The half of a toy knight's right arm that faces the body. Datum: shoulder axis and the arm's seam; "in" means toward the body.

- Shaft: about 6.5 mm, up to a shoulder 10.5 in, then a 4.2 spindle. A spring, 6.4 across, presses the arm onto that shoulder with 30 N from 9.0 in; its screw has a 7 mm head, 4 in.
- The arm must hold its pose with a 5 g sword 65 mm away, yet turn by hand.
- Torso: its side is 16.2 in.
- Shoulder plate: a tongue 7 wide and 1.8 thick at the seam, on the outer half's 3.2 pin, 4 up. Its web rests on the hub, in a 9.75 round, 12.3 to 13.3 in.
- Outer half: 4.4 screw posts, 10.6 down and 5 behind, 41.9 down and 20.2 ahead. Their ends, 4.2 across, reach 1 past the seam. The screws are 2.3 × 8, with 4.4 heads.
- Sword: a 4.1 × 6 peg in the fist's front, on the seam, 48 down and 37.4 ahead, tilted 10 degrees. A child pulls it out.
- 200,000 a year.

The fist lies well ahead of the shoulder, so the arm is moulded with a fixed bend at the elbow. It is an ABS half shell with 1.4 mm walls that opens straight from the seam.

The shoulder is a friction joint. A hub reaches in toward the torso and ends 0.3 short of it. Inside, a wall 1.5 mm thick sits between shaft shoulder and spring, and rubs on both faces: about 2 × 30 N × 0.2 × 2.7 mm = 32 mN m. The sword takes 5 g × 65 mm = 3 and the arm's own weight a few more, so a pose should hold; the friction is to be tested. A 7 mm pocket guides the spring.

The tongue of the shoulder plate lies in a slot 1.9 deep, and a socket behind it takes the end of the pin, so the pin is held at both ends.

Half the peg's hole is in this fist, at 4.0 mm against the peg's 4.1, with a rib behind it. That grips the sword, and a tug frees it. Tubes take the screw heads on this side, where the body hides them.

The model, in CadQuery:

```python
"""Right inner arm, drawn as the left one and mirrored at the end.

The origin is on the ground in the middle of the robot; z is up and -y ahead.
The finished part has its shoulder axis at y = 0, z = 125 and its seam at x = -44; the body lies toward +x.
"""

import math
import cadquery as cq

WALL = 1.4
DRAFT, CORE_DRAFT, PIN_DRAFT = 1.5, 0.8, 0.55  # outer faces; bosses and ribs; core pins
FAR = 24  # past the skin of any half shell
CLEAR_D = 2.6
BOSS_D = 4.4
WELL_D, TUBE_D, SPIGOT, WELL_FLOOR = 4.8, 7, 1, 2.3  # a boss enters the other half's tube by SPIGOT
SHOULDER_Z = 125
ARM_X = 44
ELBOW_AT, ELBOW_R, ELBOW_BEND = 16, 18, 53
# place, front, back, depth, fullness
ARM = [(7, -5.4, 9, 6.2, 2.7), (13, -5.4, 9.2, 6.2, 2.7), (21, -5.4, 9.4, 6.2, 2.7), (30, -6, 9.6, 6.2, 2.7), (38, -7.2, 10.4, 6.8, 2.9),
       (47, -7.4, 10, 6.4, 2.9), (56, -6.6, 8, 5, 2.8), (63, -5, 6, 3.8, 2.8)]
BALL = [(113, -6.2, 10, 7, 2.7), (116.5, -6.8, 10.4, 7.6, 2.6), (122, -7, 10.4, 8, 2.6), (128, -6.6, 9.2, 7.4, 2.5),
        (131.5, -5.2, 6.4, 5.5, 2.4), (133, -3.6, 3.8, 3, 2.4)]
RING_Z, RINGS = 121.6, [(0, 2), (6.4, 2), (6.2, 7.4), (5.2, 7.6), (5, 8), (3.4, 8.2), (3.1, 8.6), (0, 8.8)]  # radius, how far forward
BICEP_RIBS, FOREARM_RIBS, RIB_W = (13.4, 16.4, 19.6), (40.6, 45.6, 50.6), 1.8
ELBOW_PAD = [(-3, 23.6, 5.8), (-3, 34, 5.6), (-6.6, 24.6, 4.4), (-7.4, 33, 4.2), (-3, 23.3, 0), (-3, 34.4, 0), (-6.8, 24.3, 0), (-7.7, 33.3, 0)]
CUFF = [(-8.8, 36, 0), (-9, 40, 0), (-8.5, 36.3, 0.6), (-8.7, 39.8, 0.6), (-5.6, 36.3, 1), (-5.6, 39.8, 1), (-1, 36, 1.05), (-1, 39.8, 1.05), (-0.6, 35.6, 0), (-0.6, 40.2, 0)]  # depth as a share
GRIP_Y, GRIP_Z, GRIP_TILT, GRIP_D, GRIP_L = -37.4, 77, 10, 4, 6  # the peg hole in the front of the fist
FIST = [(4.4, 0, 0), (-10.4, 0, 0), (-13.4, 2.6, 0), (-13.4, 8.5, 0), (-6, 15, 0), (6, 13, 0), (5.6, 2, 0),
        (3.8, 0.4, 0.75), (-10.6, 0.4, 0.75), (-12.9, 2.8, 0.8), (-12.8, 8, 0.8), (-5.6, 14, 0.8), (5.2, 12.4, 0.8), (3, 2.8, 1), (-10.6, 3, 1), (-10.6, 8, 1), (3.2, 11, 1)]
FIST_DEPTH, CUFF_DEPTH, KNUCKLES = 5.4, 6.4, (-5.4, -8.6)
ARM_SCREWS = [(5, 10.6), (1.4, 50)]  # across and along the arm
HUB_D, HUB_X, HUB_SEAT, HUB_WALL, HUB_END, SPINDLE_D = 9.4, 28.1, 33.5, 1.5, 38, 4.2  # friction hub
ARM_SPRING_D = 6.4
TENON_Z = 129
TENON_W = 7
TENON_T = 1.8
TENON_PIN = 3.2
TENON_SEAT = 1.2
RUN = 0.1
SHOULDER_D = 6.6
PLAY = 0.2  # on the diameter, between mouldings


def grown(points, gap):
    """An outline made larger by gap all round, with mitred corners."""
    area = sum(a[0] * b[1] - b[0] * a[1] for a, b in zip(points, [*points[1:], points[0]]))
    gap = gap if area > 0 else -gap
    moved = []
    for k, here in enumerate(points):
        ends = [(points[k - 1], here), (here, points[(k + 1) % len(points)])]
        n, m = [cq.Vector(b[1] - a[1], a[0] - b[0], 0).normalized() for a, b in ends]
        mitre = (n + m) * (gap / (1 + n.dot(m)))
        moved.append((here[0] + mitre.x, here[1] + mitre.y))
    return moved


def frame(u0, u1, v0, v1):
    return [(u0, v0), (u1, v0), (u1, v1), (u0, v1)]


def prism(outlines, start, end, taper):
    """Outlines (y, z) drawn from start to end off the seam; they close in by the taper."""
    closing = abs(end - start) * math.tan(math.radians(taper))
    solids = []
    for points in outlines:
        wires = [cq.Wire.makePolygon([cq.Vector(ARM_X + x, y, z) for y, z in outline], close=True)
                 for x, outline in ((start, points), (end, grown(points, -closing)))]
        solids.append(cq.Solid.makeLoft(wires, True))
    return cq.Workplane(obj=cq.Compound.makeCompound(solids))


def pegs(spots, d, start, end, taper=0):
    """Round pegs or holes along x from start to end; d at the start, closing in by the taper."""
    length, way = abs(end - start), cq.Vector(end - start, 0, 0)
    solids = []
    for y, z in spots:
        foot = cq.Vector(start, y, z)
        if taper:
            solids.append(cq.Solid.makeCone(d / 2, d / 2 - length * math.tan(math.radians(taper)), length, foot, way))
        else:
            solids.append(cq.Solid.makeCylinder(d / 2, length, foot, way))
    return cq.Workplane(obj=cq.Compound.makeCompound(solids))


def faceted(corners):
    """The convex block that spans its corners."""
    points = [cq.Vector(*corner) for corner in corners]
    sides = {}
    for i, a in enumerate(points):
        for j, b in enumerate(points[:i]):
            for c in points[:j]:
                normal = (b - a).cross(c - a)
                if normal.Length < 1e-6:
                    continue
                normal = normal.normalized()
                heights = [(p - a).dot(normal) for p in points]
                if min(heights) > -1e-6:
                    normal = normal * -1
                elif max(heights) > 1e-6:
                    continue
                sides[tuple(k for k, h in enumerate(heights) if abs(h) < 1e-6)] = normal
    faces = []
    for members, normal in sides.items():
        ring = [points[k] for k in members]
        middle = sum(ring, cq.Vector(0, 0, 0)) * (1 / len(ring))
        u = (ring[0] - middle).normalized()
        v = normal.cross(u)
        ring = sorted(ring, key=lambda p: math.atan2((p - middle).dot(v), (p - middle).dot(u)))
        faces.append(cq.Face.makeFromWires(cq.Wire.makePolygon(ring, close=True)))
    return cq.Workplane(obj=cq.Solid.makeSolid(cq.Shell.makeShell(faces)))


def cored(block, wall):
    """The room inside a faceted block, which stays open at the seam."""
    room = block
    for face in block.faces().vals():
        normal = face.normalAt()
        if normal.x < 0.9999:
            inside = cq.Workplane(cq.Plane(face.Center(), normal=normal)).workplane(offset=-wall).rect(99, 99).extrude(-99)
            room = room.intersect(inside)
    return room.translate((0.05, 0, 0))


def half(block, x=ARM_X):
    """What lies on the inner side of x."""
    return block.intersect(cq.Workplane("YZ", origin=(x, 0, 0)).rect(400, 400).extrude(-40))


def softened(block, radius):
    """A faceted block that stands on the seam, with its free edges rounded."""
    core = cored(block, radius).solids()
    return half(core.union(core.shell(radius)))


def profile(rows):
    """The sizes at any place between the rows, on curves that never overshoot them."""
    places = [r[0] for r in rows]
    rates = [[(v - u) / (b[0] - a[0]) for u, v in zip(a, b)] for a, b in zip(rows, rows[1:])]
    slopes = [rates[0], *([2 * p * q / (p + q) if p * q > 0 else 0 for p, q in zip(a, b)] for a, b in zip(rates, rates[1:])), rates[-1]]

    def sizes(s):
        k = min(max(sum(place <= s for place in places) - 1, 0), len(rows) - 2)
        h = places[k + 1] - places[k]
        t = min(max((s - places[k]) / h, 0), 1)
        return [(1 + 2 * t) * (1 - t) ** 2 * a + t * (1 - t) ** 2 * h * p + t * t * (3 - 2 * t) * b + t * t * (t - 1) * h * q
                for a, b, p, q in zip(rows[k], rows[k + 1], slopes[k], slopes[k + 1])]
    return sizes


def evenly(points, count):
    """So many points at even steps along a chain of points."""
    run = [0]
    for a, b in zip(points, points[1:]):
        run.append(run[-1] + math.dist(a, b))
    spots = []
    for k in range(count):
        s = run[-1] * k / (count - 1)
        i = min(sum(r <= s for r in run), len(run) - 1) - 1
        spots.append([u + (v - u) * (s - run[i]) / (run[i + 1] - run[i]) for u, v in zip(points[i], points[i + 1])])
    return spots


def arch(left, right, top, fullness, slope):
    """One section of a half shell: a superellipse that leans in from its base for draft, and runs on a step below it."""
    middle, reach = (left + right) / 2, (right - left) / 2
    lean = min(slope * top, 0.5 * reach)
    turns = [(math.cos(k * math.pi / 200), math.sin(k * math.pi / 200) ** (2 / fullness) if k < 200 else 0) for k in range(201)]
    points = evenly([(middle + (reach - lean * up) * math.copysign(abs(c) ** (2 / fullness), c), top * up) for c, up in turns], 17)
    drop = math.dist(*points[:2])
    return [(right + drop * lean / top, -drop), *points, (left - drop * lean / top, -drop)]


def straight(across, along):
    return across, along


def bent(across, along):
    """The place (y, z) of a point of the arm, which hangs from the shoulder and bends forward at the elbow."""
    turn = min(max((along - ELBOW_AT) / ELBOW_R, 0), math.radians(ELBOW_BEND))
    run, radius = along - ELBOW_AT - turn * ELBOW_R, ELBOW_R + across
    return radius * math.cos(turn) - run * math.sin(turn) - ELBOW_R, SHOULDER_Z - ELBOW_AT - radius * math.sin(turn) - run * math.cos(turn)


def body(rows, spine=straight, grow=0.0):
    """Half of a sculpted body, lofted through its rows; grow moves its skin out or in."""
    sizes, reach, sign = profile(rows), abs(grow), math.copysign(1, grow)
    first, last = rows[0][0] - grow, rows[-1][0] + grow
    ball = [(reach * math.sin(k * math.pi / 16), reach * math.cos(k * math.pi / 16)) for k in range(-8, 9)]
    fine = []
    for s in (first + (last - first) * k / 160 for k in range(161)):
        near = [(sizes(s + t), r) for t, r in ball if grow <= 0 or rows[0][0] - 1e-6 <= s + t <= rows[-1][0] + 1e-6]
        left, right, top = [out * sign * max(out * sign * row[i] + r for row, r in near) for i, out in ((1, -1), (2, 1), (3, 1))]
        if right - left > 1 and top > 0.4:
            fine.append((s, left, right, top, sizes(s)[4]))
    cuts, wires = evenly(fine, min(4 + 2 * len(rows), 22)), []
    for k, (s, *size) in enumerate(cuts):
        a, b = cuts[max(k - 1, 0)], cuts[min(k + 1, len(cuts) - 1)]
        steep = min(math.hypot(1, max(abs(b[i] - a[i]) for i in (1, 2)) / (b[0] - a[0])), 4)
        lean = math.tan(math.radians(DRAFT)) * (2 * k / (len(cuts) - 1) - 1)  # the ends have draft too
        points = [cq.Vector(ARM_X - v, *spine(u, s - lean * v)) for u, v in arch(*size, math.tan(math.radians(DRAFT)) * steep)]
        curve = cq.Edge.makeSpline(points, parameters=[float(n) for n in range(len(points))])
        wires.append(cq.Wire.assembleEdges([curve, cq.Edge.makeLine(points[-1], points[0])]))
    return half(cq.Workplane(obj=cq.Solid.makeLoft(wires)), ARM_X + 0.05 * (grow < 0))


TILT = math.radians(GRIP_TILT)
GRIP = cq.Plane(origin=(ARM_X, GRIP_Y, GRIP_Z), xDir=(1, 0, 0), normal=(0, -math.cos(TILT), -math.sin(TILT)))
ARM_SCREW_SPOTS = [bent(across, along) for across, along in ARM_SCREWS]


def in_fist(up, back):
    """The place (y, z) of a point of the fist."""
    return GRIP.toWorldCoords((0, up, -back)).toTuple()[1:]


def arm_block(corners, depth):
    return faceted([(ARM_X - out * depth, *bent(across, along)) for across, along, out in corners])


fist = faceted([(ARM_X - share * FIST_DEPTH, *in_fist(up, back)) for up, back, share in FIST])
axis = [(0, SHOULDER_Z)]
tenon, face = [(0, TENON_Z)], ARM_X - TENON_T - 0.1

# the room inside, less the screw tubes and ribs that stand in it
socket = [in_fist(up, back) for up, back in frame(-3.2, 6, GRIP_L - 2, GRIP_L - 0.6)]  # a rib that grips the peg's end
room = (
    body(ARM, bent, -WALL)
    .union(body(BALL, grow=-WALL))
    .union(cored(fist, WALL))
    .cut(pegs(ARM_SCREW_SPOTS, TUBE_D, ARM_X + 1, ARM_X - FAR, -CORE_DRAFT))
    .cut(pegs(tenon, TENON_PIN + 2.8, face, ARM_X - FAR, -CORE_DRAFT))  # over the end of the shoulder plate's pin
    .cut(prism([socket], 1, -FAR, -CORE_DRAFT))
)

rings = (
    cq.Workplane("YZ", origin=(ARM_X, 0, RING_Z))
    .polyline([(-forward, radius) for radius, forward in RINGS])
    .close()
    .revolve(180, (0, 0, 0), (-1, 0, 0))
)

# panels that stand proud of the sculpted body
ribs = [[bent(across, along + step) for across, step in frame(-10, -2.4, 0, RIB_W)] for along in BICEP_RIBS]
ribs += [[bent(across, along + step) for across, step in frame(near, far, 0, 2 * RIB_W)] for along in FOREARM_RIBS for near, far in ((-12, -3.5), (5.5, 14))]
raised = prism(ribs, 0, -FAR * 0.8, CORE_DRAFT).intersect(body(ARM, bent, 0.8))

fingers = [[in_fist(v, back) for v, back in ((up - 0.8, -0.5), (up, 0.85), (up + 0.8, -0.5))] for up in KNUCKLES]
grip_hole = cq.Workplane(GRIP).workplane(offset=1).circle(GRIP_D / 2).extrude(-GRIP_L - 1.5)

arm = (
    body(ARM, bent)
    .union(body(BALL))
    .union(rings)
    .union(softened(fist, 1.2))
    .union(arm_block(ELBOW_PAD, 0.2))
    .union(arm_block(CUFF, CUFF_DEPTH))
    .union(raised)
    .cut(prism(fingers, 1, -12, -PIN_DRAFT))
    .cut(room)
    .cut(grip_hole)
)

# friction hub, with the spring's pocket behind its seat
arm = (
    arm.union(pegs(axis, HUB_D + 0.3, HUB_END, HUB_X, CORE_DRAFT))
    .cut(pegs(axis, ARM_SPRING_D + 0.6, HUB_SEAT + HUB_WALL, ARM_X, -CORE_DRAFT))
    .cut(pegs(axis, SHOULDER_D - 0.02, HUB_SEAT, HUB_X - 1, -0.6))
    .cut(pegs(axis, SPINDLE_D + PLAY, HUB_X, ARM_X))
)

# tenon slot and the hole for its pin
tenon_slot = (
    cq.Workplane("XY")
    .box(TENON_T + 1.1, TENON_W + 0.3, 140 - TENON_Z, centered=(False, True, False))
    .translate((face, 0, TENON_Z))
)
arm = arm.cut(tenon_slot).cut(pegs(tenon, TENON_PIN + RUN, ARM_X, face - TENON_SEAT - 0.2))

# sockets, holes and wells of the screw tubes
arm = (
    arm.cut(pegs(ARM_SCREW_SPOTS, BOSS_D, ARM_X + 1, ARM_X - SPIGOT))
    .cut(pegs(ARM_SCREW_SPOTS, CLEAR_D, ARM_X, ARM_X - WELL_FLOOR - 1))
    .cut(pegs(ARM_SCREW_SPOTS, WELL_D, ARM_X - WELL_FLOOR, ARM_X - FAR, -CORE_DRAFT))
)

result = arm.mirror("YZ")
```
